A floor scrubber has a folding step at its tail, hinged between two plates under the chassis. Please design that plate; left and right should be the same part (1,000 a year).

Measure from the hinge axis:
- Chassis underside: 63 mm up. It is flat only from about 93 mm forward onward, and bends upward behind that.
- Hinge: a 12 mm shoulder screw in a flanged polymer bush, 14 mm outside and 8 mm long.
- Stop bar: 16 mm round, 55 mm forward and 24 mm up, welded across both plates. The lowered step bears up against it.
- On the left, an M12 × 1 switch that senses the folded step, 2 mm aft and 39 mm up.

A person's 1,000 N may stand on the step's outer edge, 285 mm aft, and wholly on one side. Expect water and grit.

With the person on the edge, the stop bar is pushed up by 1,000 × 285/55 = 5,200 N and the hinge pulled down by 6,200 N. Both act in the plate's own plane, so a flat plate is enough. It is laser cut from S235, 8 mm thick to match the bush. Against water it is powder coated together with the chassis after welding, with the hinge hole and the thread masked.

It can be welded only where the chassis is flat, so it reaches back from a 77 mm weld. At the weld's rear end the moment is 1,000 × 378 mm = 378 N m. The plate is 74 mm deep there, which gives 52 MPa. Behind the weld its top edge drops by 8 mm to pass under the chassis bend.

The 14 mm hinge hole is reamed for the bush, with 12 mm of metal below and behind it. The bar's hole is 16.3 mm. Both hands get the tapped M12 hole, and the right one stays empty.

The part in CadQuery (millimetres):

```python
"""Step hanger, in side view: x runs aft and y up from the ground, with the hinge axis at (675, 235). FLOOR_Z is the chassis underside."""

import cadquery as cq

FLOOR_Z = 298
LINK_T = 8
STEP_PIVOT, STEP_BAR, BAR_D = (675, 235), (620, 259), 16
STEP_SWITCH = (STEP_PIVOT[0] + 2, 274)


def flat(corners, t, bores=()):
    """A plate: an outline of corners (x, y, radius), its thickness and its holes (diameter, points)."""
    plate = cq.Workplane("XY").polyline([(x, y) for x, y, r in corners]).close().extrude(t)
    for x, y, r in corners:
        if r:
            plate = plate.edges(cq.selectors.NearestToPointSelector((x, y, t / 2))).fillet(r)
    for d, points in bores:
        plate = plate.pushPoints(points).circle(d / 2).cutThruAll()
    return plate


def make_step_hanger():
    """Left and right are alike; the left one's tapped hole takes the switch."""
    x, z = STEP_PIVOT
    return flat(
        [(505, FLOOR_Z, 0), (590, z - 19, 30), (x + 19, z - 19, 17), (x + 19, FLOOR_Z - 8, 14), (592, FLOOR_Z - 8, 6), (582, FLOOR_Z, 0)],
        LINK_T,
        [(14, [STEP_PIVOT]), (BAR_D + 0.3, [STEP_BAR]), (12, [STEP_SWITCH])],
    )


result = make_step_hanger()
```
